Twelve leads have to leave a sealed electronics box in a robot that swims in sea water. They pass through a notch in the box's 2 mm wall, 33 mm wide and 5 mm deep, open at the rim. A 2 mm gasket lies over the rim, and the lid closes that gap to 1.5 mm.

The leads are 1.1 mm across with soft insulation. So that they run straight to their plugs, they should cross the wall at these distances from the notch's centre: -14, -12, -10, -8, -3, -1, 1, 3, 5, 7, 12 and 14 mm. Water pressure is 5 kPa at most, and only if the hull leaks. The seal must stay put when the leads are tugged in assembly. We need two a year.

One grommet can seal all the leads if it is squeezed from every side, so I mould it in silicone. Its middle is 33.6 x 5.6 mm for a notch of 33 x 5. With the gasket above, 7.6 mm of rubber is closed into 6.5, a squeeze of about a seventh.

Lips 1 mm thick stand inside and outside the 2 mm wall. They overlap the notch by 1 mm at the ends. The middle stands on the notch's floor and is 5.6 mm high, so lips of 6 mm would overlap the wall below by only 0.4 mm, and a tug on the leads could pull them over its edge. I make the lips 6.6 mm high, which gives 1 mm there too.

The 12 holes are 1.0 mm for leads of 1.1, in one row at half the notch's depth. The closest are 2 mm apart, which leaves 1 mm of rubber between them. Moulding round pins gives smooth holes, which seal better on a lead than cut ones.

CAD program (FreeCAD, mm):

```python
"""Wire seal. A grommet in the box's notch, which the lid squeezes by a seventh. Y = 0 is the box's rim."""

import FreeCAD as App
import Part
from FreeCAD import Vector

LEAD_D = 1.1
BOX_WALL = 2
SEAL_X, SEAL_L, SEAL_H, SEAL_LIP, SEAL_SQUEEZE = 1, 33, 5, 1, 0.6
UNO_AT = (-33, -26.67, 6)
PH_PITCH = 2
PH_ROW = 10
PLUGS = {"controller": (23, 4), "supply": (36, 6), "dosing": (47, 2)}  # place and poles; none fits another's socket


def plug_leads(name):
    """Where each lead of a plug stands along the circuit board in the box."""
    x, poles = PLUGS[name]
    return [pin[0] for pin in centred_pins(x, PH_ROW, poles, PH_PITCH)]


def centred_pins(x, y, count, pitch):
    return [(x + (k - (count - 1) / 2) * pitch, y) for k in range(count)]


length, height = SEAL_L + SEAL_SQUEEZE, SEAL_H + SEAL_SQUEEZE
seal = Part.makeBox(length, height, BOX_WALL, Vector(-length / 2, -height, 0))

lip_length, lip_height = SEAL_L + 2 * SEAL_LIP, SEAL_H + SEAL_SQUEEZE + SEAL_LIP
lips = [
    Part.makeBox(lip_length, lip_height, SEAL_LIP, Vector(-lip_length / 2, -lip_height, z))
    for z in (-SEAL_LIP, BOX_WALL)
]
seal = seal.multiFuse(lips).removeSplitter()

holes = [
    Part.makeCylinder(
        LEAD_D / 2 - 0.05,
        BOX_WALL + 4 * SEAL_LIP,
        Vector(x + UNO_AT[0] - SEAL_X, -SEAL_H / 2, -2 * SEAL_LIP),
    )
    for name in PLUGS
    for x in plug_leads(name)
]
seal = seal.cut(holes)

result = seal
Part.show(result)
```
